- Job: close the grease chamber of a small gear case in a robot's forearm where the motor's flange doesn't cover it.
- Datum: the wheel's axis on the case's face; x points to the motor, in mm.
- Case face: corners at (54, ±30), (−4, ±30) and (−23, ±12). Two ears, from x = 27 to 39, reach out to y = ±42 and need no cover. The chamber is 40 across, centred on the datum.
- Motor: axis at (23.6, 0), flange 60 square. It sits on top of this piece.
- Its spigot, 50 across and 5 long, must pass through and be centred by the case, at least 3 deep.
- Four M4 motor screws pass through on a 70 circle at 45°.
- No other threads exist in the case's face.
- Load: grease splash only. Sealant is allowed.

The maker needs 1,000 a year.

The motor leaves a crescent of the chamber open, between x = −20 and −6. Since the case has no threads there, the lid runs under the motor's flange and its four screws clamp it.

Its thickness comes out of the spigot's grip. At 1.5 mm, 3.5 of the 5 mm still enter the case; a 2.5 mm sheet would leave too little. The free tongue stands about 17 mm past the flange and carries nothing but splash, so 1.5 mm of 5052 sheet is enough, with sealant under it and between it and the motor's flange.

The hole for the spigot is 50.4. That keeps the lid from centring the motor in place of the case. It also leaves a gap of 0.2 mm round the spigot that grease can creep up, hence the sealant on top. The screw holes are 4.5. Apart from the ears, the outline follows the case's face with 2 mm corners, so nothing sticks out inside the forearm. It is a flat piece, cut from sheet with no bends and no machining.

The part in build123d (millimetres):

```python
"""Gear case lid."""

import math
from typing import NamedTuple
from build123d import *

SPUR_MODULE = 0.8
PINION_TEETH = 12
J6_WHEEL_TEETH = 47
J6_CENTRES = SPUR_MODULE * (J6_WHEEL_TEETH + PINION_TEETH) / 2


class Motor(NamedTuple):
    size: float  # across the flange and the flats
    length: float  # from the flange to the face of the encoder's plate
    spigot: float
    spigot_length: float
    circle: float
    screw: int
    flange: float
    shaft: float
    reach: float
    bearing: tuple
    rear_bearing: tuple
    cap: float


WRIST_MOTOR = Motor(60, 124, 50, 5, 70, 4, 6.5, 14, 15, (15, 35, 11), (10, 22, 6), 11)
WAYS = {"+X": (1, 0, 0), "-X": (-1, 0, 0), "+Y": (0, 1, 0), "-Y": (0, -1, 0), "+Z": (0, 0, 1), "-Z": (0, 0, -1)}
HERE = Location()


def toward(at, way, x=None):
    """The place at a point with its z along way."""
    return Plane(at, WAYS[x or ("+Y" if way[1] == "X" else "+X")], WAYS[way]).location


def polar(radius, angle):
    return radius * math.cos(math.radians(angle)), radius * math.sin(math.radians(angle))


PITCH = {3: 0.5, 4: 0.7, 5: 0.8, 6: 1, 8: 1.25, 10: 1.5, 12: 1.75, 16: 2, 20: 2.5}
CLEAR = {3: 3.4, 4: 4.5, 5: 5.5, 6: 6.6, 8: 9, 10: 11, 12: 13.5, 16: 18, 20: 22}


class Holes(NamedTuple):
    """Like holes, drilled from the side that way points to."""
    way: str
    at: list  # their mouths
    d: float
    depth: float
    kind: str = "through"  # or "blind", "tapped", "tapped through", "reamed", "bored"
    seat: tuple = ()  # spot face or counterbore above the mouth: diameter, height
    frame: Location = HERE

    def drill(self):
        """Diameter and full-diameter depth of the drilled hole."""
        if self.kind.startswith("tapped"):
            return self.d - PITCH[self.d], self.depth + 3 * PITCH[self.d] * (self.kind == "tapped")
        if self.kind == "bored":
            return math.ceil(self.d - 1), self.depth
        return (round(self.d - 0.3, 1), self.depth + 1) if self.kind == "reamed" else (self.d, self.depth)

    def places(self, lift=0):
        return [self.frame * toward(at, self.way) * Pos(0, 0, lift) for at in self.at]


def circle(centre, way, radius, count, start=0):
    """Points on a bolt circle; count may be a list of angles."""
    angles = [start + 360 * k / count for k in range(count)] if isinstance(count, int) else count
    return [tuple((toward(centre, way) * Pos(*polar(radius, a))).position) for a in angles]


def outline(points):
    """A polygon whose corners with a third number are rounded by it."""
    area = sum(p[0] * q[1] - q[0] * p[1] for p, q in zip(points, points[1:] + points[:1]))
    with BuildSketch() as sketch:
        Polygon(*[p[:2] for p in points[::1 if area > 0 else -1]], align=None)
        for p in points:
            if len(p) == 3:
                fillet(sketch.vertices().sort_by_distance(p[:2])[0], p[2])
    return sketch.sketch


LID = 1.5  # thickness; the wheel's axis is z, the motor lies toward +x, and z = 0 is the case's face, so the motor's flange sits at z = 1.5


def motor_taps(at, depth, kind="tapped through"):
    return Holes("+Z", circle(at, "+Z", WRIST_MOTOR.circle / 2, 4, 45), 4, depth, kind)


J6_LID = [(54, 30), (-4, 30), (-23, 12)]


def pierced(shape, thick, *holes):
    """A flat piece; holes are (diameter, points)."""
    with BuildPart() as plate:
        with BuildSketch():
            add(shape)
            for d, points in holes:
                with Locations(*points):
                    Circle(d / 2, mode=Mode.SUBTRACT)
        extrude(amount=thick)
    return plate.part


shape = outline([(x, side * y, 2) for side in (1, -1) for x, y in J6_LID[::side]])

result = pierced(shape, LID, (WRIST_MOTOR.spigot + 0.4, [(J6_CENTRES, 0)]), (CLEAR[4], motor_taps((J6_CENTRES, 0, 0), 0).at))
```
